- This part holds off the anode voltage in the wall of a sealed, disc-shaped power semiconductor. It stands between the anode side and the gate terminal.
- Datum: its lower end, z = 0, on the disc's axis.
- Below: a flat copper ring, 98 mm inside and 120 mm outside. Its outer edge is cold-welded later, and the dies need 3.5 mm of radial room inside that edge.
- Above: a flat copper gate terminal, 92 mm inside, with its underside at z = 16.5 mm.
- Inside: a wafer with a soft rim, 96 mm across, which must not touch the wall.
- Both end joints must stay gas-tight, as the disc is filled with dry nitrogen.
- Voltage: 4.5 kV peaks. At least 30 mm of creepage is required on the outside, in dry cabinet air at -25 to 50 °C.
- The disc's clamp force bypasses this part.
- 5,000 are needed a year.

A plain wall 16.5 mm tall gives 16.5 mm of creepage, and 30 mm is asked for. Ribs make up the difference. Each is 2.4 mm thick, stands about 3.4 mm out from the wall and adds 5 mm of surface. Two would give 26.5 mm, so there are three: 16.5 + 3 × 5 = 31.5 mm.

The ribs end at 55.85 mm radius, 4.15 mm inside the 60 mm copper edge, where the welding dies need 3.5 mm. Firing can leave the part 1% large, which puts the ribs 0.56 mm further out and still leaves the dies 3.59 mm. Ribs 0.6 mm longer would give 35 mm of creepage, but would leave the dies their room only at nominal size: 3.55 mm, and 3.0 mm on a part fired 1% large. The 98 mm bore clears the wafer's rim by 1 mm all round, because a fired bore is not exact.

Alumina insulates, holds gas and can be metallised for brazing to copper. The blank is pressed, turned while still soft, then fired. The ribs are therefore plain rings with rounded edges and 0.8 mm root radii, free of sharp corners that would chip or crack. The wall is 3.5 mm thick, and its flat ends are ground to height as braze faces. The outside is glazed.

CAD program (CadQuery, mm):

```python
"""Insulator."""

import cadquery as cq

HEAD_H = 1.5
PLAY = 0.1
SHEET = 0.5
BORE_R, WALL_R, RIB_R = 49, 52.5, 55.9  # fired 1% large, the ribs still clear the welding dies
RIBS, RIB_T, RIB_PITCH, RIB_MIDDLE = 3, 2.4, 4.2, 7.5  # 31.5 of creepage
BOARD_Z = 19
INSULATOR_Z = HEAD_H + 2 * SHEET
HEIGHT = BOARD_Z - INSULATOR_Z

wall = cq.Workplane("XY").circle(WALL_R).circle(BORE_R).extrude(HEIGHT)

ribs = (
    cq.Workplane("XZ")
    .pushPoints(
        [
            ((BORE_R + RIB_R) / 2, RIB_MIDDLE + (i - (RIBS - 1) / 2) * RIB_PITCH)
            for i in range(RIBS)
        ]
    )
    .slot2D(RIB_R - BORE_R - PLAY, RIB_T)
    .revolve(360, (0, 0, 0), (0, 1, 0))
)

# Round the roots of the ribs
result = (
    wall.union(ribs)
    .edges("%CIRCLE")
    .filter(
        lambda e: abs(e.radius() - WALL_R) < PLAY
        and PLAY < e.Center().z < HEIGHT - PLAY
    )
    .fillet(0.8)
)
```
